Leg tube for a braced, folding tripod that carries a work light. 60,000 a year.

- It hangs from a hinge on a hub. The hub's lug is 19.6 mm wide, with a nose of 8 mm radius round the hinge. A sheet-metal fork, to be made to suit the leg, straddles the lug and is welded to the leg's top.
- The foot's sole is 440 mm below the hinge, measured along the leg. A pushed-on foot adds 3 mm under the tube.
- A brace is joined 196 mm below the hinge by a saddle, also made to suit, with an M5 screw through the leg, parallel to the hinge.
- Worst load: 136 N upward at the foot, with the leg 62 degrees off vertical.
- Building sites: knocks, mud and rain.

Bending peaks at the brace. Across the leg, 136 N x sin 62° is 120 N, and the foot is 242 mm further down: 29 N·m. A 20 x 1 mm steel tube has a section modulus of 270 mm³, so it sees 108 MPa against a yield of 235 MPa. The rest is reserve for kicks.

The diameter also suits the hub. At 20 mm the tube is as wide as the lug, so the fork can be a plain U with straight sides.

The tube starts 18 mm below the hinge, clear of the lug's nose, and is 440 - 18 - 3 = 419 mm long. One 5.3 mm hole, 241 mm above its lower end, takes the saddle's screw. It is drilled parallel to the hinge, so it lies where bending stress is nil.

Saw, drill, weld, then powder coat.

CAD program (CadQuery, mm):

```python
"""Leg tube, from its lower end at z = 0 upward. LEG_TOP and CLAMP_Z are heights from the hinge, which is at z = 437."""

import cadquery as cq

TUBE_WALL = 1
HINGE_HOLE = 5.3
LEG_D = 20
LEG_L = 419
LEG_TOP = -18
CLAMP_Z = -196


def tube(d, length, hole=0, *heights):
    part = cq.Workplane("XY").circle(d / 2).circle(d / 2 - TUBE_WALL).extrude(length)
    for z in heights:
        part = part.cut(
            cq.Workplane("XZ").center(0, z).circle(hole / 2).extrude(d, both=True)
        )
    return part


result = tube(LEG_D, LEG_L, HINGE_HOLE, CLAMP_Z - LEG_TOP + LEG_L)
```
